Two anodised aluminium link barrels, each 24 mm across, turn against each other about an upright steel pin of 12 mm. Their flat faces must stay 6 mm apart, and this part keeps them so while it carries the weight from above: 100 N at worst, at up to 180 degrees a second, back and forth.

The upper or lower face may have a bore with its mouth opened to 13.8 mm, so nothing inside that diameter carries load. Stop dogs stand in the same gap. They are 5.6 mm high and fill part of the ring from 9.2 mm radius outward. They must pass freely.

Tilting moments go to separate bearings. Expect sweat and dust, and no regular greasing. We need 3,000 a year.

A plain ring does this; the material matters more than the shape. Acetal slides on anodised aluminium without grease and doesn't corrode in sweat.

The outside is 18 mm. The dogs begin at 18.4 mm diameter, so there is 0.2 mm of room all round. The bore is 12.2 mm, which lets the ring shift 0.1 mm on the pin and still miss the dogs.

Between the 13.8 mm mouth and the 18 mm rim, 105 mm² carry the load: 100 / 105 is about 1 MPa, light work for acetal at this speed. The length of 6 mm sets the gap and leaves 0.4 mm over the dogs.

It is turned, drilled and parted from bar, and the second end is faced, because the length is the one size that matters.

CAD program (CadQuery, mm):

```python
"""Thrust collar."""

import cadquery as cq

PIVOT_GAP = 6
COLLAR_D = 18
PIN_D = 12

result = (
    cq.Workplane("XY")
    .circle(COLLAR_D / 2)
    .circle((PIN_D + 0.2) / 2)
    .extrude(PIVOT_GAP)
)
```
